- Closes the back of a robot's palm over its line channels, and comes off for service. Datum: wrist axis, z toward the fingers, y toward the thumb, x out of the back.
- Palm's back face: x 8.5, up to y 41 on the thumb's side. From y 22.6 and between z 33 and 61 it is open, and the thumb's base turns there, up to x 8.1.
- Two smaller covers beside it continue the same curved surface: crown at x 20.2 at z 28, 18 at z 62 and 13 at z 100; edges at x 10.2, at y -54 and 45. They sit on two folds of the palm, which swing up to 20° toward its front on a bolt; it rises at 47° from (y, z) = (-38, 25.5) toward the thumb's side, and their edges lie 0.2 beyond its line.
- Under it, a plate up to x 15.4, but only up to 14.6 beyond y 16.5 and above z 30.2. Its corners lie at (y, z) = (-27.5, 13.5), (22, 13.5), (22, 40), (12, 40), (12, 30.2), (-18.5, 30.2) and (-27.5, 18.5). On it, a block with sleeve sockets: y ±10.8, z 13.5 to 30.2, up to x 17.4. Above that, a ridge up to z 90 that stays 2.1 under the surface.
- Wrist motor below z 13.5, up to x 10; it turns with the palm. Behind it run the sleeves and a hook of the plate: y -9 to 16.5, up to x 16.
- 2.9 x 9.5 tapping screws into the palm at (y, z) = (-29.5, 24), (17.5, 83.5) and (34, 78).
- Only handling loads. 5 a year, indoors.

The outside is given by the shared surface, so the work lies underneath. The cover is a PLA shell, 1.8 mm thick over the ridge, which leaves 0.3 between them. Over the sleeve sockets the hollow stays at least 0.2 clear of the block.

Toward the thumb's side the cover stays solid, as nothing there rises above the palm's back; the thumb's base passes 0.4 under it. That gives one screw its footing. A second stands in a solid corner on the other side; the third falls in the hollow and gets a boss, 9 across. All heads sit at x 10.5, 2 mm above the palm, so 7.5 mm of each screw bites. Wells of 6.2 lead the screwdriver down to them; the one at (34, 78) is only 2.1 deep, so its 2.4 high head stands 0.3 proud.

A tail runs on to z -3 behind the wrist motor and clears it by 1 mm.

A dome prints badly on its crown, so it lies hollow side down on supports, whose marks stay hidden. Layers of 0.15 keep the steps on the shallow outer curve small.

The part in FreeCAD (millimetres):

```python
"""Palm cover."""

import math
import FreeCAD as App
import Part
from FreeCAD import Vector

SNUG = 0.2  # between pieces that are pushed together or glued
CLEAR_D = 3.3
HEAD_ROOM_D = 6.2
SERVO_L = 40
SERVO_W = 20
SHAFT_FROM_END = 10
PALM_BACK = 8.5
HEEL_Z = 13.5
PALM_CORNER = 1.8
PALM_SIDE = 41
FOLD_SEAT, FOLD_SLANT = (-38, 25.5), 47  # under the bolt's head; places on the folds are s along the bolt and t across it
FOLD_SPANS = {"little": (9.4, 39.4), "ring": (39.8, 62)}
FOLD_GAP = 0.4
DOME_ROWS = [(-6, 19.8), (28, 20.2), (62, 18), (100, 13)]  # height, crown of the back covers
DOME_EDGE, DOME_SIDES, DOME_TAIL, COVER_WALL = 10.2, (-54, 45), -3, 1.8
PALM_COVER_SCREWS = [(-29.5, 24), (17.5, 83.5), (34, 78)]
COVER_SCREW_X = 10.5
HEEL_BLOCK_X = 17.4
HEEL_BLOCK_TOP = SERVO_L - SHAFT_FROM_END + SNUG
DIGITS = {"middle": (20, 7.5), "index": (18, 7.5)}  # width, half
KNUCKLES = {"middle": (4, 106, 0), "index": (28, 101, -3)}  # y, z, splay
SHOULDER_GAP = 0.6


def sin(angle):
    return math.sin(math.radians(angle))


def cos(angle):
    return math.cos(math.radians(angle))


def slab(x=(-200, 200), y=(-200, 200), z=(-200, 600)):
    """The box between these limits."""
    return Part.makeBox(x[1] - x[0], y[1] - y[0], z[1] - z[0], Vector(x[0], y[0], z[0]))


def prism(corners, start, end):
    """A polygon in y and z, drawn out from start to end along x."""
    points = [Vector(start, y, z) for y, z in corners]
    face = Part.Face(Part.makePolygon(points + points[:1]))
    return face.extrude(Vector(end - start, 0, 0))


FOLD_START, FOLD_END = FOLD_SPANS["little"][0] - FOLD_GAP, FOLD_SPANS["ring"][1] + FOLD_GAP
HEEL_CORNER_T = (HEEL_Z - FOLD_SEAT[1]) / cos(FOLD_SLANT)


def on_fold(s, t):
    """y and z of a place s along the fold bolt and t across it."""
    return (FOLD_SEAT[0] + s * cos(FOLD_SLANT) - t * sin(FOLD_SLANT),
            FOLD_SEAT[1] + s * sin(FOLD_SLANT) + t * cos(FOLD_SLANT))


def shoulder(name):
    """y and z of both ends of the shoulder under a knuckle, the thumb's side first."""
    width, half = DIGITS[name]
    y, z, splay = KNUCKLES[name]
    turn = App.Rotation(Vector(1, 0, 0), splay)
    ends = [turn.multVec(Vector(0, side * (width / 2 + 0.4), -(half + SHOULDER_GAP))) for side in (1, -1)]
    return [(y + end.y, z + end.z) for end in ends]


def blunt_prism(outline, start, end):
    """A counterclockwise outline in y and z, its outer corners rounded, drawn out along x."""
    points = [Vector(start, y, z) for y, z in outline]
    corners = []  # the points of each corner's arc, or the corner alone where it stays sharp
    for i, corner in enumerate(points):
        before = points[i - 1] - corner
        after = points[(i + 1) % len(points)] - corner
        if after.cross(before).x <= 0:  # an inner corner
            corners.append([corner])
            continue
        half_angle = before.getAngle(after) / 2
        before.normalize()
        after.normalize()
        inward = (before + after).normalize()
        length = PALM_CORNER / math.tan(half_angle)
        middle = corner + inward * (PALM_CORNER / math.sin(half_angle) - PALM_CORNER)
        corners.append([corner + before * length, middle, corner + after * length])
    edges = []
    for i, corner in enumerate(corners):
        edges.append(Part.LineSegment(corners[i - 1][-1], corner[0]).toShape())
        if len(corner) == 3:
            edges.append(Part.Arc(*corner).toShape())
    return Part.Face(Part.Wire(edges)).extrude(Vector(end - start, 0, 0))


BOSS_OUTLINE = [on_fold(FOLD_START, 10), on_fold(0, 12.5), on_fold(0, HEEL_CORNER_T)]
MIDDLE_ROOT = on_fold(FOLD_END, 14.5)


def dome(inset=0.0):
    """The back of the hand, which all three covers share."""
    rows = []
    for z, crown in DOME_ROWS:
        first = Vector(DOME_EDGE - inset, DOME_SIDES[0], z)
        last = Vector(DOME_EDGE - inset, DOME_SIDES[1], z)
        arc = Part.Arc(first, Vector(crown - inset, 0, z), last).toShape()
        sides = Part.makePolygon([last, Vector(0, DOME_SIDES[1], z), Vector(0, DOME_SIDES[0], z), first])
        rows.append(Part.Wire([arc] + sides.Edges))
    return Part.makeLoft(rows, True, False, False, 8)


def cover_screw_holes(y, z):
    along = Vector(1, 0, 0)
    return [Part.makeCylinder(CLEAR_D / 2, 4, Vector(COVER_SCREW_X - 4, y, z), along),
            Part.makeCylinder(HEAD_ROOM_D / 2, 12, Vector(COVER_SCREW_X, y, z), along)]


index, middle = shoulder("index"), shoulder("middle")
outline = [(-19, DOME_TAIL), (19, DOME_TAIL), (25, HEEL_Z), (PALM_SIDE - 1, HEEL_Z + 6), (PALM_SIDE, 50), (PALM_SIDE, 78), index[0], index[1], *middle, MIDDLE_ROOT,
           on_fold(FOLD_END, -SNUG), on_fold(FOLD_START, -SNUG), *BOSS_OUTLINE]
hollow = [(-17, DOME_TAIL - 1), (17, DOME_TAIL - 1), (23.5, HEEL_Z), (27, 24), (27, 86), (13, 92), (-2, 92), (-2, 82), on_fold(FOLD_END + 3, -2),
          on_fold(FOLD_END - 3, -2), on_fold(FOLD_END - 3, 1), on_fold(FOLD_START + 4, 1), (-21.4, 27.4), (-28, 18.4), (-28, HEEL_Z - 1), (-23, HEEL_Z - 1)]

cover = blunt_prism(outline, PALM_BACK, 30).common(dome())
cover = cover.cut(prism(hollow, 0, 30).common(dome(COVER_WALL)))
cover = cover.cut(slab(x=(0, SERVO_W / 2 + 1), z=(-10, HEEL_Z)))
cover = cover.cut(slab((0, HEEL_BLOCK_X + SNUG), (-11.2, 11.2), (HEEL_Z - 1, HEEL_BLOCK_TOP + 1)))
post = Part.makeCylinder(9 / 2, 30 - PALM_BACK, Vector(PALM_BACK, *PALM_COVER_SCREWS[1]), Vector(1, 0, 0))
cover = cover.fuse(post.common(dome(COVER_WALL / 2))).removeSplitter()
for y, z in PALM_COVER_SCREWS:
    for hole in cover_screw_holes(y, z):
        cover = cover.cut(hole)

result = cover.removeSplitter()
Part.show(result)
```
